On a turntable, 96 test tubes of 16 x 100 stand with their coned feet in holes of 13 in a lower disc, sunk 2 into it. Design the upper disc that keeps them upright for a gripper.

The places lie on three circles about the axis, each starting at 0°: 24 on 390, 32 on 470 and 40 on 550. Four posts on a 310 circle, from 0°, carry the part 45 above the lower disc and take M6 screws from above. The lower disc's own screws, on an 80 circle, must stay within reach.

Tube tops may lean 0.6 off centre, and 40 of each tube must stay free above. The gripper may arrive 1 mm out. Keep within a diameter of 640. Traces of acid. Twenty a year.

Lean follows from the holes' play and their height. Holes of 16.5 leave 0.25 each side, about 50 above the foot, so the top of a tube moves about 0.5. At 8 thick the disc ends 53 above the lower one and leaves 45 of tube for the fingers.

That holds only while the two discs are in line, and the screws alone don't see to it. In their 6.6 holes the disc can turn by 0.3 at the posts, which is 0.53 at the outer circle, and tops there would stand about 1.5 off centre, 0.9 too much. So two plugs set the disc before the screws are tightened, in opposite places on the outer circle. Each is turned to slip closely through the upper hole, and has a shank 7 long that fits closely in the lower one. A screw and a wide washer from below draw its shoulder flat onto the lower disc, so that it stands upright; on a coned foot it would lean like a tube. The lean is then about 0.5 again, which leaves 0.05 at the disc for the plugs' play and errors in the holes' places. The plugs are the assembler's tools, and one pair serves every turntable. They stand 60 above the lower disc, which leaves 7 above this one to draw them out by once the screws are tight.

Each hole is countersunk to 19.5, which catches a tube 1.5 or more off centre.

The disc is 600 across. That leaves 17 of metal outside the outer circle of holes. A 270 opening in the middle gives access to the lower screws and saves 1.2 kg of turning mass.

Laser-cut 6061 plate gives the flat blank. The tube holes are then drilled and countersunk in a jig, since their size and place matter. The lower disc's designer is asked to have its holes of 13 drilled through the same jig, so that both discs share the jig's errors. Both are marked at 0° in the jig and fitted mark over mark, since this disc would also go on a quarter turn round, where the errors no longer match. Bare 6061 bears traces of acid vapour.

CAD program (CadQuery, mm):

```python
"""Guide disc. Z = 0 is the turntable's foot; the lower disc's top lies at 88, and this disc's underside at 133."""

import cadquery as cq

CLEARANCE = {6: 6.6}
WELL_D = 16.5
WELL_MOUTH = 19.5
CAROUSEL_D, CAROUSEL_Z, CAROUSEL_T, CAROUSEL_RINGS = 600, 80, 8, ((390, 24), (470, 32), (550, 40))
GUIDE_DISC_UP = 45
GUIDE_DISC_Z = CAROUSEL_Z + CAROUSEL_T + GUIDE_DISC_UP
GUIDE_DISC_SCREWS = (6, 310, 4)  # tightened while two plugs in the outer circle keep the discs in line

disc = (
    cq.Workplane("XY", origin=(0, 0, GUIDE_DISC_Z))
    .circle(CAROUSEL_D / 2)
    .circle(270 / 2)
    .extrude(CAROUSEL_T)
)

for diameter, count in CAROUSEL_RINGS:
    disc = (
        disc.faces(">Z")
        .workplane()
        .polarArray(diameter / 2, 0, 360, count)
        .cskHole(WELL_D, WELL_MOUTH, 90)
    )

size, diameter, count = GUIDE_DISC_SCREWS
disc = (
    disc.faces(">Z")
    .workplane()
    .polarArray(diameter / 2, 0, 360, count)
    .hole(CLEARANCE[size])
)

result = disc
```
